A pivot eye on a robot's balancer holds two taper roller bearings. This part closes the eye against dust and fixes the bearings' setting.

Datum: the eye's outer face; depth counts inward, height outward.
- Eye: 118 mm across, 68 mm bore, six M6 threads on a 94 mm circle.
- A chosen shim, about 0.5 mm thick, lies on the outer bearing ring. Its top is 6.5 mm deep, and the part must press on it.
- The shaft's retainer, 48 mm across, and its bolt head turn inside and reach a height of 6.5 mm.
- Bearing thrust: about 2 kN outward.
- During fitting, two jacking screws pass over the part at a height of 15 mm.
- Grease inside, cement dust outside; hands touch it in service.

Make 300 a year.

One part can both seal and set the bearings if it has a spigot that reaches the shim. I turn it from C45 bar.

The spigot is 67.97 mm across, slides into the 68 mm bore and stands 6.5 mm deep. The fitter picks the shim, so no cap has to be machined to suit its bearings. Inside, a 57 mm recess leaves a 5.5 mm wall to press on the shim and clears the turning retainer by 4.5 mm all round. Its floor lies at a height of 8 mm, 1.5 above the bolt head.

The flange is 116 mm across and 12 thick, which leaves 3 mm under the jacking screws. Six M6 screws share the 2 kN, and their heads are sunk 6 mm, flush with the face. The fitter spreads liquid gasket under the flange, which keeps the grease in and the dust out. The turned edges are chamfered by 0.5 mm, and the cap is blackened.

The part in build123d (millimetres):

```python
"""Balancer cap."""

import math
from collections import namedtuple
from build123d import *

STOCK = 4
LEAD_IN = 1
PITCH = {3: 0.5, 4: 0.7, 5: 0.8, 6: 1, 8: 1.25, 10: 1.5, 12: 1.75, 16: 2, 20: 2.5}
CLEAR = {3: 3.4, 4: 4.5, 5: 5.5, 6: 6.6, 8: 9, 10: 11, 12: 13.5, 16: 17.5, 20: 22}
HEAD = {3: 5.5, 4: 7, 5: 8.5, 6: 10, 8: 13, 10: 16, 12: 18, 16: 24, 20: 30}
SLIP = 0.03  # off a shaft or spigot that slides into its bore
TIGHT = 0.04  # off a bore that a bearing is pressed into
DRILLED = 25  # holes up to this size are drilled, larger ones bored
Taper = namedtuple("Taper", "name bore od width cup grams")
T40 = Taper(32008, 40, 68, 19, 14.5, 270)
T60 = Taper(32012, 60, 95, 23, 17.5, 590)
Eye = namedtuple("Eye", "bearing seal_shaft seal_od seal_w d width pcd screw between", defaults=(0,))
HEAD_EYE = Eye(T40, 45, 62, 8, 118, 56, 94, 12)
HUB_EYE = Eye(T60, 70, 95, 10, 140, 75, 114, 12, 8)
CAP_T = 12
SHIM = 0.5
UP = Vector(0, 0, 1)
FRONT = Vector(1, 0, 0)
LEFT = Vector(0, 1, 0)


def polar(r, angle):
    return Vector(r * math.cos(math.radians(angle)), r * math.sin(math.radians(angle)))


def corners(*points):
    """A polygon of (x, y) or (x, y, corner radius)."""
    turns = []
    for a, b, c in zip(points[-1:] + points[:-1], points, points[1:] + points[:1]):
        tip, r = Vector(b[:2]), b[2] if len(b) > 2 else 0
        u, v = (Vector(a[:2]) - tip).normalized(), (Vector(c[:2]) - tip).normalized()
        half = math.radians(u.get_angle(v)) / 2
        turns.append((tip + u * r / math.tan(half), tip + (u + v).normalized() * (r / math.sin(half) - r), tip + v * r / math.tan(half)) if r else (tip,))
    edges = []
    for turn, following in zip(turns, turns[1:] + turns[:1]):
        edges += [Edge.make_three_point_arc(*turn)] if len(turn) == 3 else []
        edges.append(Edge.make_line(turn[-1], following[0]))
    return Face(Wire(edges))


def belt(*circles):
    """The outline that a taut belt takes, anticlockwise round circles (x, y, r); a negative r is a hollow."""
    runs = []
    for (x0, y0, r0), (x1, y1, r1) in zip(circles, circles[1:] + circles[:1]):
        side = math.degrees(math.atan2(y1 - y0, x1 - x0) + math.asin((r0 - r1) / math.hypot(x1 - x0, y1 - y0))) - 90
        runs.append((Vector(x0, y0) + polar(r0, side), Vector(x1, y1) + polar(r1, side)))
    edges = []
    for (a, b), (c, _) in zip(runs, runs[1:] + runs[:1]):
        edges += [Edge.make_line(a, b), Edge.make_tangent_arc(b, b - a, c)]
    return Face(Wire(edges))


def spun(*points):
    """A body of revolution about Z from (radius, height) or (radius, height, corner radius)."""
    with BuildPart() as body:
        revolve(Plane.XZ * corners(*points), Axis.Z)
    return body.part


Cut = namedtuple("Cut", "kind way spots d depth more")


def facing(spot, way):
    """The plane through a point that looks along way."""
    across = LEFT if abs(way.X) > 0.9 else FRONT
    return Plane(spot, x_dir=across - way * across.dot(way), z_dir=way)


def ring(count, pcd, centre, way=UP, start=0, every=None):
    """Points on a bolt circle; start may be several angles."""
    plane = facing(centre, way)
    return [plane.from_local_coords(polar(pcd / 2, s + k * (every or 360 / count))) for k in range(count) for s in (start if isinstance(start, tuple) else (start,))]


def feature(kind, way, spots, d, depth, **more):
    return Cut(kind, way, [Vector(s) for s in (spots if isinstance(spots, list) else [spots])], d, depth, more)


def pocket(way, spots, d, depth, cored=0):
    return feature("pocket", way, spots, d, depth, cored=cored)


def drilled(way, spots, d, depth, **more):
    """more: a countersink's diameter."""
    return feature("drill", way, spots, d, depth, **more)


def screw_holes(way, spots, size, depth, sunk=0):
    """Clearance holes, counterbored so deep."""
    return [drilled(way, spots, CLEAR[size], depth + 1)] + [pocket(way, spots, HEAD[size] + (2 if size > 6 else 1), sunk)] * bool(sunk)


def tap_drill(size):
    return {8: 6.8, 12: 10.2}.get(size, size - PITCH[size])


def cutter_room(cut):
    """What one cut takes away, with its mouth at the origin."""
    r, deep, point = cut.d / 2, cut.depth, math.tan(math.radians(20))
    if cut.kind == "window":
        (length, width), above = cut.more["size"], cut.more["stock"]
        with BuildPart() as room:
            with BuildSketch(Plane.XY.offset(above)):
                SlotOverall(length, width) if cut.d == width else RectangleRounded(length, width, r)
            extrude(amount=-above - deep)
        return room.part
    if cut.kind == "keyseat":
        return plate(belt(*[(0, side * (cut.more["length"] / 2 - r), r) for side in (-1, 1)]).moved(Pos(0, 0, -deep)), deep)
    if cut.kind == "centre":
        return spun((0, 0), (r, 0), (0, -deep))
    if cut.kind == "spigot":
        return spun((r - LEAD_IN, 0), (r, -LEAD_IN), (r, -deep), (cut.more["outer"] / 2, -deep), (cut.more["outer"] / 2, 0))
    if cut.kind == "face":
        side = [(r, deep + 2 * STOCK), (r, 0), (0, 0)]
    elif cut.kind == "seat" and cut.more["lead"]:
        side = [(r + LEAD_IN, 0), (r, -LEAD_IN)] + ([(r, LEAD_IN - deep), (r + LEAD_IN, -deep)] if cut.more["through"] else [(r, -deep)]) + [(0, -deep)]
    elif cut.kind == "edge":  # of a round opening
        side = [(r + 2 * deep, deep), (r - deep, -2 * deep), (0, -2 * deep)]
    elif cut.kind == "groove":
        side = [(r, -deep), (r, -deep - cut.more["width"]), (0, -deep - cut.more["width"])]
    elif cut.kind == "tap":
        core, floor = tap_drill(cut.d) / 2, -deep - 3 * PITCH[cut.d]
        side = [(r, 0), (r, -deep), (core, -deep), (core, floor), (0, floor - core * point)]
    elif cut.kind == "ream":
        side = [(r, 0), (r, -deep), (r - 0.04, -deep), (r - 0.04, -deep - 2), (0, -deep - 2 - r * point)]
    elif "countersink" in cut.more:
        rim = cut.more["countersink"] / 2
        side = [(rim + 0.5, 0.5), (r, r - rim), (r, -deep), (0, -deep - r * point)]
    else:
        side = [(r, 0), (r, -deep), (0, -deep - r * point * (cut.kind == "drill"))]
    return spun((0, side[0][1]), *side)


def machine(cuts):
    """Takes the cuts out of the part that is being built."""
    rooms = [facing(spot, cut.way).location * room for cut in cuts for room in [cutter_room(cut)] for spot in cut.spots]
    if rooms:
        add(rooms, mode=Mode.SUBTRACT)


Round = namedtuple("Round", "start outside inside edge nose", defaults=((), 0.5, 0))  # nose: a 20 degree lead-in for a seal, so long


def steps(shape, inside=False):
    """The (diameter, z) corners of a turned piece's outside or inside, from its (diameter, end) steps, with chamfers."""
    rows, sign = (shape.inside, -1) if inside else (shape.outside, 1)
    points, z = [], shape.start
    for k, (d, end) in enumerate(rows):
        for at, other, way in ((z, rows[k - 1][0] if k else None, 1), (end, rows[k + 1][0] if k + 1 < len(rows) else None, -1)):
            proud = d and (other is None or sign * (d - other) > 4 * shape.edge and (d > DRILLED or not inside))
            points += [(d - 2 * sign * shape.edge, at), (d, at + way * shape.edge)][::way] if proud else [(d, at)]
        z = end
    if shape.nose and not inside:
        points[:2] = [(rows[0][0] - 2 * shape.nose * math.tan(math.radians(20)), shape.start), (rows[0][0], shape.start + shape.nose)]
    return points or [(0, shape.start), (0, shape.outside[-1][1])]


def half_section(shape):
    """The face that a turned piece is revolved from."""
    inner = steps(shape, True)
    outline = steps(shape) + inner[::-1]
    return Plane.XZ * corners(*[(d / 2, z) for d, z in outline])


def bearing_floor(eye):
    """From an eye's sealed face to its first bearing."""
    return eye.seal_w + 3


def cone_stack(eye):
    """From an eye's sealed face to the far side of its second bearing."""
    return bearing_floor(eye) + 2 * eye.bearing.width + eye.between


def cap_shape(eye):
    return Round(cone_stack(eye) + SHIM - eye.width, ((eye.bearing.od - SLIP - TIGHT * (eye is HUB_EYE), 0), (eye.d - 2, CAP_T)), ((eye.bearing.od - 11, CAP_T - 4), (0, CAP_T)))


def cap_holes(eye):
    return screw_holes(UP, ring(6, eye.pcd, (0, 0, CAP_T)), 6, CAP_T, 6)


def plate(flat, thickness, cuts=()):
    with BuildPart() as piece:
        extrude(flat, thickness, dir=UP)
        machine(cuts)
    return piece.part


shape = cap_shape(HEAD_EYE)
cuts = cap_holes(HEAD_EYE)

with BuildPart() as piece:
    revolve(half_section(shape), Axis.Z)
    machine(cuts)

result = piece.part
```
